Four wooden sides form a small box that holds an ink bottle, and this piece closes it from below. At their lower edges the sides leave a square recess, 56.5 mm wide and 3 mm high, under an opening 52.5 mm square; the closed box stands on a flat surface and must not rock. It bears a full bottle of about 3 N whenever the box is lifted, lives in dry rooms where wood varies between 6 and 9% moisture, and is needed 2,000 times a year.

What matters here is movement. A solid board 56 mm wide could swell by 0.3 to 0.4 mm across the grain over this range of moisture, and would push the sides' joints apart. Plywood, with its crossed layers, stays nearly constant both ways.

The piece is a plain square, 56.2 mm wide, sawn from a strip of 3 mm plywood. That leaves 0.15 mm on each side for glue and for the saw's tolerance. At 3 mm it fills the recess and ends flush with the sides.

All four edges reach about 1.85 mm under the sides, so the bottle's 3 N is spread over some 210 mm of glued edge.

The model, in OpenSCAD:

```openscad
// Inkwell floor.

$fn = 96;

WIDTH = 102;
OVERHANG = 7;
WALL = 12;
BODY_W = WIDTH - 2 * OVERHANG;
INSIDE_W = BODY_W - 2 * WALL;
INSERT_PLAY = 0.75;
INSERT_W = INSIDE_W - 2 * INSERT_PLAY;
INKWELL_WALL = 5;
INKWELL_REBATE = 2;
INKWELL_FLOOR = 3;
FLOOR_PLAY = 0.15;
INKWELL_LIP = INKWELL_WALL - INKWELL_REBATE;
INKWELL_FLOOR_W = INSERT_W - 2 * (INKWELL_LIP + FLOOR_PLAY);

translate([-INKWELL_FLOOR_W / 2, -INKWELL_FLOOR_W / 2, 0])
    cube([INKWELL_FLOOR_W, INKWELL_FLOOR_W, INKWELL_FLOOR]);
```
